A round blue status light on the nose of a driverless truck needs a frame that holds its lens and its LED board in the plastic front cover. The cover is 3.3 thick, bowed to a radius of 1400, with a 60 mm hole; the lens is 52 across with a rim 6 thick, and the board is 64 across with two 3.2 holes on a 52 circle, comes from behind, and must stay at least 15 behind the lens so that the light spreads. People and pallets brush against it, at least 40 of the lens should glow, and 200 are made a year.

At 200 a year a round frame is cheaper to turn than to tool for. It is 6061 aluminium, turned from tube and powder-coated black, and it stands up to knocks. The lens's recess and the M3 threads are masked from the powder: a coat 0.06 to 0.1 thick would take up most or all of the 0.1 that the lens has all round, and clog the threads.

The flange is 80 across, 10 beyond the hole all round, and 8 high with its edge rounded 5, so that things slide off. Under 80 the cover's bow falls only 40² / 2800 = 0.6, so the back of the flange stays flat and glue fills the gap.

The lens sits in a 52.2 recess, 6 deep, its rim flush with the face. A 44 bore leaves a 4 mm ledge under it and a bright disc above the 40 asked for.

A 59.6 spigot passes through the cover to 16 behind the flange. The board is screwed to its end by two M3 threads, 18 behind the lens. The spigot's wall is 7.8, enough to hold those threads.

The part in build123d (millimetres):

```python
"""Indicator bezel."""

import math
from functools import cache
from build123d import *

GLAND_THREAD = 52
G38 = 16.66
G38_PITCH = 1.337
ORFS = 17.46
ORFS_PITCH = 1.588
INDICATOR_D = 80
INDICATOR_HOLE = 60
LENS_D = 52
LED_BOARD_PCD = 52
BEZEL_L = 16
CONDUIT_THREAD = 40
PITCH = {3: 0.5, 4: 0.7, 5: 0.8, 6: 1, 8: 1.25, 10: 1.5, 12: 1.75, 16: 2, 20: 2.5, 22: 1, CONDUIT_THREAD: 1.5, GLAND_THREAD: 2, G38: G38_PITCH, ORFS: ORFS_PITCH}
UP = (0, 0, 1)
DOWN = (0, 0, -1)
RIGHT = (1, 0, 0)
CUT = Mode.SUBTRACT


def sin(angle):
    return math.sin(math.radians(angle))


def cos(angle):
    return math.cos(math.radians(angle))


def tan(angle):
    return math.tan(math.radians(angle))


def at(x=0, y=0, z=0, way=UP):
    """A place whose own z points that way; where it lies level, its own y points up."""
    return Plane((x, y, z), x_dir=Vector(UP).cross(Vector(way)) if abs(way[2]) < 1 else RIGHT, z_dir=way).location


def circle_of(pcd, count, start=0):
    return [(pcd / 2 * cos(start + 360 * k / count), pcd / 2 * sin(start + 360 * k / count)) for k in range(count)]


def outline(*corners):
    """A polygon; a third number rounds that corner, or chamfers it if negative."""
    with BuildSketch() as shape:
        Polygon(*[c[:2] for c in corners], align=None)
        for x, y, size in (c for c in corners if len(c) > 2 and c[2]):
            corner = shape.vertices().sort_by_distance((x, y, 0))[0]
            fillet(corner, size) if size > 0 else chamfer(corner, -size)
    return shape.sketch


def section(*corners):
    """Half the section of a round piece, from diameters and heights."""
    return Plane.XZ * outline(*[(d / 2, *rest) for d, *rest in corners])


def boss(d, z0, z1, *places, mode=Mode.ADD):
    with Locations(*(places or [at()])), Locations((0, 0, (z0 + z1) / 2)):
        Cylinder(d / 2, abs(z1 - z0), mode=mode)


def drilled(d, depth, *places):
    """Blind holes that end in the drill's point."""
    with Locations(*places):
        add(Solid.revolve(section((0, 0), (d, 0), (d, -depth), (0, -depth - d / 2 * tan(31))).face(), 360, Axis.Z), mode=CUT)


def tapped(d, depth, *places):
    """Blind threads, drilled three pitches deeper."""
    boss(d, -depth, 0, *places, mode=CUT)
    drilled(core(d), depth + 3 * PITCH[d], *places)


def core(d):
    return round(d - PITCH[d], 1) if d < 15 else round(2 * (d - PITCH[d]) + 0.1) / 2


def on_top(z, spots, way=UP):
    return [at(x, y, z, way) for x, y in spots]


@cache
def make_indicator_bezel():
    with BuildPart() as bezel:
        revolve(section((44, -BEZEL_L), (INDICATOR_HOLE - 0.4, -BEZEL_L, -0.5), (INDICATOR_HOLE - 0.4, 0), (INDICATOR_D, 0), (INDICATOR_D, 8, 5), (LENS_D + 0.2, 8, -0.5), (LENS_D + 0.2, 2), (44, 2)), Axis.Z)
        tapped(3, 7, *on_top(-BEZEL_L, circle_of(LED_BOARD_PCD, 2), DOWN))
    return bezel.part


result = make_indicator_bezel()
```
